- Job: hold the battery isolator of a patrol robot where a hand reaches it through the rear service opening.
- Datum: the corner where a post's inner side meets the top of a cross tube. Both are 30 mm square steel tube with their rear faces in one plane. The post stands outside the datum, the tube lies below it.
- A rail, 30 mm square, runs out 40 mm to the rear directly under the post.
- Isolator: 22 mm panel fitting with a 44 mm bezel, its axis 38 mm inward and 50 mm up, facing rearward.
- A battery drawer slides out from 88 mm inward; leave it free.
- Load: a hand pushing with 100 N on the knob.
- Indoors of the shell, some damp.
- 60 a year.

The switch sits in the angle between a post and a tube whose rear faces are flush, so a flat plate across both will do, with no bend. I cut it from 3 mm S235, the frame's own steel, and weld it on before the frame is coated.

It laps 21 mm onto the post and 21 mm onto the tube, which leaves room for a fillet weld along each edge. The lower outer corner is cut away because the rail comes through there; the notch leaves 5 mm beside it and 6 mm above.

The hole is 22.5 mm, the standard panel size. The plate ends 74 mm inward, 14 mm short of the drawer. If the tube's edge alone took the 100 N push, 50 mm below the knob, the 69 mm wide section would see 5,000 / 103 = 48 MPa. The post shares it, so 3 mm is ample.

The part in build123d (millimetres):

```python
"""Switch panel. The corner of post and tube lies at x = -208, y = 260; x runs inward, y up, and z forward from the panel's rear face to the frame."""

from build123d import *

TUBE = 30
RAIL_Y = 223
LOW_Z = 245
FRAME_SIDE = RAIL_Y + TUBE / 2
SHELF_Z = LOW_Z + TUBE / 2
TRAY_T = 3


def block(x0, x1, y0, y1, z0, z1, r=0, mode=Mode.ADD, on=Plane.XY):
    """Feature: a block between limits, its upright edges rounded by r."""
    with BuildSketch(on.offset(min(z0, z1))) as outline:
        with Locations(((x0 + x1) / 2, (y0 + y1) / 2)):
            RectangleRounded(abs(x1 - x0), abs(y1 - y0), r) if r else Rectangle(abs(x1 - x0), abs(y1 - y0))
    extrude(outline.sketch, amount=abs(z1 - z0), mode=mode)


def bosses(d, z0, z1, at=((0, 0),), on=Plane.XY, mode=Mode.ADD):
    """Feature: round bosses from z0 to z1 at points of a plane."""
    with BuildSketch(on.offset(min(z0, z1))) as outline:
        with Locations(*at):
            Circle(d / 2)
    extrude(outline.sketch, amount=abs(z1 - z0), mode=mode)


def holes(d, z0, z1, at=((0, 0),), on=Plane.XY):
    """Feature: holes from z0 to z1 at points of a plane."""
    bosses(d, z0, z1, at, on, Mode.SUBTRACT)


PANEL_Y, PANEL_Z = -170, 310

with BuildPart() as part:
    block(-RAIL_Y - 6, PANEL_Y + 36, LOW_Z - 6, PANEL_Z + 30, 0, TRAY_T, 4)
    block(-FRAME_SIDE, TUBE / 2 + 5 - RAIL_Y, 0, SHELF_Z + 6, 0, TRAY_T, 4, Mode.SUBTRACT)
    holes(22.5, 0, TRAY_T, [(PANEL_Y, PANEL_Z)])  # IEC 60947-5-1 panel hole

result = part.part
```
